Design the piece that closes a small drone's belly and carries its tilting camera pod. Datum: floor under the aircraft's centre; x left, y aft, z up, mm.

- The body's underside is at z 17, from y −50.1 to 3.5, and 34.9 to 38.7 wide. Tapping screws of 1.4 go up into it at (±13.2, −3). Two more come down from the body at (±17.3, −53.6), where its underside is at z 34.5.
- The pod is 32.4 wide, 17.6 in radius, and turns about x at y −70.3, z 28.8. Pivot pieces enter from outside and are glued in: 4.9 shank, 13 head. The pod must stop when it looks straight down.
- Wi-Fi board, 25 x 22 about (0, −20), underside z 14.6, screws at (10, −12) and (−10.5, −25); it gives off 0.9 W.
- Downward camera, 8 x 8 x 3.4, barrel 5.6, at (0, −40).

A nose-first bump brings 0.06 J. Keep at least 8 mm off the floor. We need 200,000 a year.

Tray and pod supports are one ABS moulding, so the pod's axis is set by one part.

The tray hangs 6 mm below the body, with a 0.9 mm floor at z 11 and walls that lean 14°. Slots in the floor cool the Wi-Fi board, which stands on two bosses. A low square nest locates the downward camera over its hole.

Two cheeks rise in front, 33.4 mm apart at the pod's axis, which leaves 0.5 mm on each side of the pod. Each is a disc of 10 mm radius, 3.2 mm thick round the pivot, on an arm 1.2 mm thick at its top and 1.6 at its foot, with a boss up to the body's screw. A groove behind the pivot's head cores out the disc's middle. Two slides in the mould form these seats, as they lie across its opening.

A full rim outside the groove would be 3.2 mm thick, and a solid boss with its arm 4.4 mm. Beside walls of 0.9 to 1.6 mm, both would sink and cool slowly. So the rim is cut back from its inner face to 1.5 mm beyond a radius of 6.7 mm. This cut is open above and below, and needs no slide. The boss is cored from below, 1.8 mm wide, which leaves 1.7 mm on the arm's side, but only 0.6 mm behind the small recess in the arm's outside, and 0.7 mm elsewhere. The core runs up into the screw's hole, so that the mould's two pins can hold each other; a blind one would need a pin 13 mm long, held at one end only.

A strip across the tray's front edge stops the pod when it looks straight down. Whether the thin cheek arms survive the nose-first bump is to be tested.

CAD program (FreeCAD, mm):

```python
"""Camera carrier. The vented belly tray, whose two cheeks carry the pod."""

import math
import FreeCAD as App
import Part
from FreeCAD import Vector

SIDES = (1, -1)
WALL = 1.0
THIN = 0.9
RIB_DRAFT = 0.6
CORNER, ROOT = 0.5, 0.3  # radii where walls meet on the inside, and at the roots of ribs and bosses
PILOT, PILOT_DEPTH = 1.1, 3.8
CLEAR, HEAD_ROOM, BOSS = 1.6, 3.1, 3.2
NOSE_Y = -62.5
WAIST_Y = -16
STEP_Y = 3.5
SHOULDER_Z, KEEL_Z, BELLY_Z = 34.5, 17, 11
KEEL_Y, KEEL_X, TRAY_LEAN = -50.5, (17.8, 19.7), 14
TRAY_SCREW, CHEEK_SCREW = (13.2, -3), (17.3, -53.6)
VIDEO_AT = (0, -20)
VIDEO_Z = 14.6
VIDEO_SCREWS = ((10, -12), (-10.5, -25))
DOWN_CAMERA_Y = -40
POD_AXIS = (-70.3, 28.8)
CAMERA_W = 8
CAMERA_BARREL = 5.6
CHEEK_X, CHEEK_R, CHEEK_ARM, CHEEK_END = (16.8, 19.8), 10, 1.1, -49
CHEEK_ROUND, CHEEK_HOLE = 0.8, (-53.3, 27.8)
KNOB_D = 13
KNOB_SEAT = 5
CHIN_Y = -53.7

SIDEWAYS = App.Placement(Vector(0, 0, 0), App.Rotation(Vector(1, 1, 1), 120))  # x, y, z become y, z, x


def tan(degrees):
    return math.tan(math.radians(degrees))


def polar(r, degrees, centre=(0, 0)):
    return centre[0] + r * math.cos(math.radians(degrees)), centre[1] + r * math.sin(math.radians(degrees))


def both(*points):
    """The points and their mirror images on the right side."""
    return [(s * x, y) for x, y in points for s in SIDES]


def whole(half):
    """A symmetric outline from its left half."""
    return [*half, *[(-p[0], *p[1:]) for p in reversed(half)]]


def box(x0, x1, y0, y1, r=0):
    return [(x0, y0, r), (x1, y0, r), (x1, y1, r), (x0, y1, r)]


def winding(points):
    return math.copysign(1, sum(a[0] * b[1] - a[1] * b[0] for a, b in zip(points, [*points[1:], points[0]])))


def inset(points, by):
    """The outline moved inward; the radii of its corners follow."""
    v = [Vector(p[0], p[1], 0) for p in points]
    turn = winding(points)
    out = []
    for k, p in enumerate(points):
        a, b = (v[k] - v[k - 1]).normalize(), (v[(k + 1) % len(v)] - v[k]).normalize()
        q = v[k] + Vector(-a.y - b.y, a.x + b.x, 0) * (turn * by / (1 + a.dot(b)))
        r = max(p[2] - by * turn * math.copysign(1, a.cross(b).z), 0.2) if len(p) > 2 and p[2] else 0
        out.append((q.x, q.y, r))
    return out


def outline(points, at=0):
    """A face through corners (x, y) or (x, y, radius), at a height."""
    points = list(points)[::int(winding(points))]
    v = [Vector(p[0], p[1], at) for p in points]
    corners = []
    for k, p in enumerate(points):
        if len(p) < 3 or not p[2]:
            corners.append((v[k],))
            continue
        a, b = (v[k - 1] - v[k]).normalize(), (v[(k + 1) % len(v)] - v[k]).normalize()
        half = a.getAngle(b) / 2
        reach = p[2] / math.tan(half)
        corners.append((v[k] + a * reach, v[k] + (a + b).normalize() * (p[2] / math.sin(half) - p[2]), v[k] + b * reach))
    edges = []
    for here, then in zip(corners, corners[1:] + corners[:1]):
        if len(here) == 3:
            edges.append(Part.Arc(*here).toShape())
        if (then[0] - here[-1]).Length > 1e-5:
            edges.append(Part.LineSegment(here[-1], then[0]).toShape())
    return Part.Face(Part.Wire(edges))


def prism(points, z0, z1, draft=0):
    """Extrudes an outline from z0 to z1; it narrows on the way by the draft."""
    if draft:
        tip = inset(points, abs(z1 - z0) * tan(draft))
        return Part.makeLoft([outline(points, z0).OuterWire, outline(tip, z1).OuterWire], True, True)
    return outline(points, z0).extrude(Vector(0, 0, z1 - z0))


def rib(points, root, tip, draft=RIB_DRAFT):
    """A rib or slot that has this outline at its tip and widens toward its root."""
    return prism(inset(points, -abs(tip - root) * tan(draft)), root, tip, draft)


def post(places, d, root, tip, draft=RIB_DRAFT):
    """Round bosses or holes of diameter d at their tip, wider toward their root."""
    wide = d / 2 + abs(tip - root) * tan(draft)
    low, height = min(root, tip), abs(tip - root)
    if draft:
        radii = (wide, d / 2) if root < tip else (d / 2, wide)
        return [Part.makeCone(*radii, height, Vector(x, y, low)) for x, y in places]
    return [Part.makeCylinder(d / 2, height, Vector(x, y, low)) for x, y in places]


def creases(part):
    """The sharp inside corners of a piece."""
    found = []
    for edge in part.Edges:
        faces = part.ancestorsOfType(edge, Part.Face)
        if len(faces) != 2:
            continue
        middle = edge.valueAt((edge.FirstParameter + edge.LastParameter) / 2)
        a, b = [face.normalAt(*face.Surface.parameter(middle)) for face in faces]
        # beside an inside corner, the step from one normal to the other ends in material
        if a.cross(b).Length > 0.3 and part.isInside(middle + (a - b) * 0.01, 1e-6, False):
            found.append(edge)
    return found


def curved(edge):
    """Whether an edge changes its direction between its start and its middle."""
    start, end = edge.FirstParameter, edge.LastParameter
    return edge.tangentAt(start).cross(edge.tangentAt((start + end) / 2)).Length > 0.01


def mirrored(part):
    """A piece of the left side and its mirror image."""
    return [part, part.mirror(Vector(0, 0, 0), Vector(1, 0, 0))]


def turned(section):
    """A body of revolution about the pod's axis, from its section (radius, x)."""
    y, z = POD_AXIS
    return outline([(p[1], y + p[0], *p[2:]) for p in section], z).revolve(Vector(0, y, z), Vector(1, 0, 0), 360)


TRAY_FLOOR = BELLY_Z + THIN
CHEEK_LOW = [(CHEEK_END, KEEL_Z - WALL), (-57.5, KEEL_Z - WALL), polar(CHEEK_R - 0.1, -70, POD_AXIS)]
TRAY = whole([(KEEL_X[0] - 0.35, KEEL_Y + 0.35, 3), (KEEL_X[1] - 0.35, WAIST_Y), (KEEL_X[1] - 0.35, STEP_Y - 0.4, 3)])


def cheek():
    """The left cheek: a disc on a flat arm, both drafted from the top."""
    y, z = POD_AXIS
    top, low = z + CHEEK_R + 0.2, KEEL_Z - WALL - 0.2
    part = rib(box(CHEEK_X[0], CHEEK_X[1], y - CHEEK_R - 1, y + KNOB_D / 2 - 0.1), low, top)
    part = part.fuse(rib(box(CHEEK_X[1] - CHEEK_ARM, CHEEK_X[1], y, CHEEK_END - 0.3), low, top)).removeSplitter()
    x0, x1 = CHEEK_X[0] - 2, CHEEK_X[0] + 6
    side_view = Part.makeCylinder(CHEEK_R, x1 - x0, Vector(y, z, x0))
    side_view = side_view.fuse(prism([*CHEEK_LOW, POD_AXIS, (y, SHOULDER_Z - 0.3), (CHEEK_END, SHOULDER_Z - 0.3)], x0, x1))
    side_view = side_view.cut(prism(box(NOSE_Y - 0.5, CHEEK_END, SHOULDER_Z - 0.3, top), x0, x1)).removeSplitter()
    part = part.common(side_view.transformed(SIDEWAYS.toMatrix())).removeSplitter()
    outside = [e for e in part.Edges if e.BoundBox.XMin > CHEEK_X[1] - 0.05]
    # the disc's rim, the slope below it and the arm's rear end
    rim = [e for e in outside if curved(e)
           or e.CenterOfMass.z < z - CHEEK_R / 2 and e.CenterOfMass.y < CHEEK_LOW[1][0]
           or e.CenterOfMass.y > CHEEK_END - 0.3]
    return part.makeFillet(CHEEK_ROUND, rim)


def knob_seat():
    """The flat and the hole for the left pivot cap, and a groove that cores the cheek out behind it."""
    face = CHEEK_X[1] - 0.05
    return turned([(0, CHEEK_X[0] - 1), (KNOB_SEAT / 2, CHEEK_X[0] - 1), (KNOB_SEAT / 2, face), (KNOB_SEAT / 2 + 1.2, face), (KNOB_SEAT / 2 + 1.3, CHEEK_X[0] + 1.1, CORNER),
                   (KNOB_D / 2 - 1.2, CHEEK_X[0] + 1.1, CORNER), (KNOB_D / 2 - 1.1, face), (KNOB_D / 2 + 0.2, face), (KNOB_D / 2 + 0.3, face + 1), (0, face + 1)])


def rim_rebate():
    """Thins the left cheek's rim from the inside, round the pivot's seat. Its floor leans outward, so that it leaves the mould both up and down."""
    r, end, face = KNOB_D / 2 + 0.2, CHEEK_R + 3, CHEEK_X[0] + 1.55
    return turned([(r, CHEEK_X[0] - 1), (r, face, ROOT), (end, face + (end - r) * tan(RIB_DRAFT)), (end, CHEEK_X[0] - 1)])


def cheek_hole(side):
    """A blind oblong recess, 1.1 deep, in the outside of a cheek's arm."""
    y, z = CHEEK_HOLE
    x0, x1 = sorted((side * (CHEEK_X[1] - 1), side * (CHEEK_X[1] + 2)))
    return prism(box(y - 0.9, y + 0.9, z - 0.55, z + 0.55, 0.5), x0, x1).transformed(SIDEWAYS.toMatrix())


floor = TRAY_FLOOR
nest = box(-CAMERA_W / 2 - 0.1, CAMERA_W / 2 + 0.1, DOWN_CAMERA_Y - CAMERA_W / 2 - 0.1, DOWN_CAMERA_Y + CAMERA_W / 2 + 0.1, CORNER)

carrier = prism(TRAY, KEEL_Z, BELLY_Z, TRAY_LEAN)
carrier = carrier.fuse(prism(box(-CHEEK_X[1] + 0.4, CHEEK_X[1] - 0.4, CHIN_Y, CHEEK_END - 0.2), KEEL_Z - 1.2, KEEL_Z)).removeSplitter()  # the pod's lower stop
carrier = carrier.cut(prism(inset(TRAY, THIN), KEEL_Z + 0.1, floor, TRAY_LEAN))
carrier = carrier.fuse(post(both(TRAY_SCREW), HEAD_ROOM + 2 * THIN, floor - 0.3, KEEL_Z))
carrier = carrier.fuse(post(VIDEO_SCREWS, BOSS, floor - 0.3, VIDEO_Z))
carrier = carrier.fuse(prism(inset(nest, -THIN), floor - 0.1, floor + 2.2)).removeSplitter()
carrier = carrier.makeFillet(CORNER, creases(carrier))
carrier = carrier.fuse(mirrored(cheek())).removeSplitter()
carrier = carrier.fuse(post(both(CHEEK_SCREW), BOSS, KEEL_Z - WALL, SHOULDER_Z)).removeSplitter()
carrier = carrier.makeFillet(ROOT, [edge for edge in creases(carrier) if edge.Length > CHEEK_R])
carrier = carrier.cut(post(both(CHEEK_SCREW), PILOT, SHOULDER_Z + 0.1, SHOULDER_Z - PILOT_DEPTH, 0))
carrier = carrier.cut(post(both(CHEEK_SCREW), 1.8, KEEL_Z - 1.3, SHOULDER_Z - PILOT_DEPTH + 0.1))  # cores the boss from below, up into the screw's hole
for seats in (mirrored(knob_seat()), mirrored(rim_rebate()), [cheek_hole(side) for side in SIDES]):
    carrier = carrier.cut(seats)
carrier = carrier.cut(post(both(TRAY_SCREW), HEAD_ROOM, BELLY_Z - 0.1, KEEL_Z - WALL))
carrier = carrier.cut(post(both(TRAY_SCREW), CLEAR, KEEL_Z - WALL - 0.1, KEEL_Z + 0.1, 0))
carrier = carrier.cut(prism(nest, floor, floor + 3))
carrier = carrier.cut(post([(0, DOWN_CAMERA_Y)], CAMERA_BARREL + 0.3, BELLY_Z - 0.1, floor + 0.1, 0))
carrier = carrier.cut(post(VIDEO_SCREWS, PILOT, VIDEO_Z + 0.1, BELLY_Z - 0.1, 0))

vents = []
for k in range(-2, 3):
    vents.append(box(3 * k - 0.95, 3 * k + 0.95, VIDEO_AT[1] - 13, VIDEO_AT[1] + 20, 0.9))
for x, y in both((9, DOWN_CAMERA_Y + 2), (12, DOWN_CAMERA_Y + 2), (15, VIDEO_AT[1] + 3)):
    vents.append(box(x - 0.95, x + 0.95, y - 8, y + 9, 0.9))
for x, y in both((9, VIDEO_AT[1] + 1.5), (12, VIDEO_AT[1] + 1.5)):
    vents.append(box(x - 0.95, x + 0.95, y - 3.8, y + 3.8, 0.9))
carrier = carrier.cut([prism(vent, BELLY_Z - 0.1, floor + 0.1) for vent in vents])

result = carrier
Part.show(result)
```
